The smoked shield of a benchtop plate washer swings on a piano hinge. Three M3 x 8 screws pass through the hinge's 1 mm leaf and the shield's 2.5 mm wall, 7.5 mm below the hinge axis, one in the middle and one 57 mm to either side. Something inside the wall must take their threads.

The leaf is 140 mm long and reaches 5 mm below the screws. Inside, there is room over a length of 160 mm, from 3 to 14 mm below the hinge axis.

The worst load comes when someone pushes the open shield against its stop with 5 N, 198 mm from the hinge. The stop acts 5.2 mm from the hinge axis, so the leaf pulls along the wall with 5 x 198 / 5.2 = 190 N, 2.2 mm off its surface. Salt mist and 70% ethanol reach the part, and it is seen through the shield. We build 1,500 washers a year, with one in each.

Threads in a 2.5 mm plastic wall would be short and weak, so one metal bar behind it takes all three screws. No loose nuts have to be held during assembly.

The bar is aluminium 6061-T6, sawn from 8 x 4 mm flat stock to the leaf's 140 mm, then drilled and tapped M3 in a jig. Black anodising protects it from salt and keeps it inconspicuous behind the smoked wall.

Each screw reaches 8 - 1 - 2.5 = 4.5 mm past the wall, so it uses the full 4 mm of thread, eight turns. The 190 N puts 63 N of shear on each screw, which is little for M3. Acting 2.2 mm off the wall, it also pries at the screws, and the bar spreads that pull over 140 x 8 mm of plastic. The 8 mm height fits the 11 mm of room.

The model, in FreeCAD:

```python
"""Nut strip. The origin is its middle, on the middle screw's axis, 7.5 mm below the hinge axis; +y looks toward the shield's wall, +z toward the hinge."""

import FreeCAD as App
import Part
from FreeCAD import Vector

AFT = Vector(0, 1, 0)
HINGE_L = 140
MOVING_HOLES = (-57, 0, 57)


def holes(points, out, d, depth):
    """Holes into the face that looks along out."""
    return [Part.makeCylinder(d / 2, depth, p, -out) for p in points]


NUT_STRIP = (4, 8)

strip = Part.makeBox(HINGE_L, *NUT_STRIP, Vector(-HINGE_L / 2, -NUT_STRIP[0] / 2, -NUT_STRIP[1] / 2))
strip = strip.cut(holes([Vector(x, NUT_STRIP[0] / 2, 0) for x in MOVING_HOLES], AFT, 3, NUT_STRIP[0]))

result = strip
Part.show(result)
```
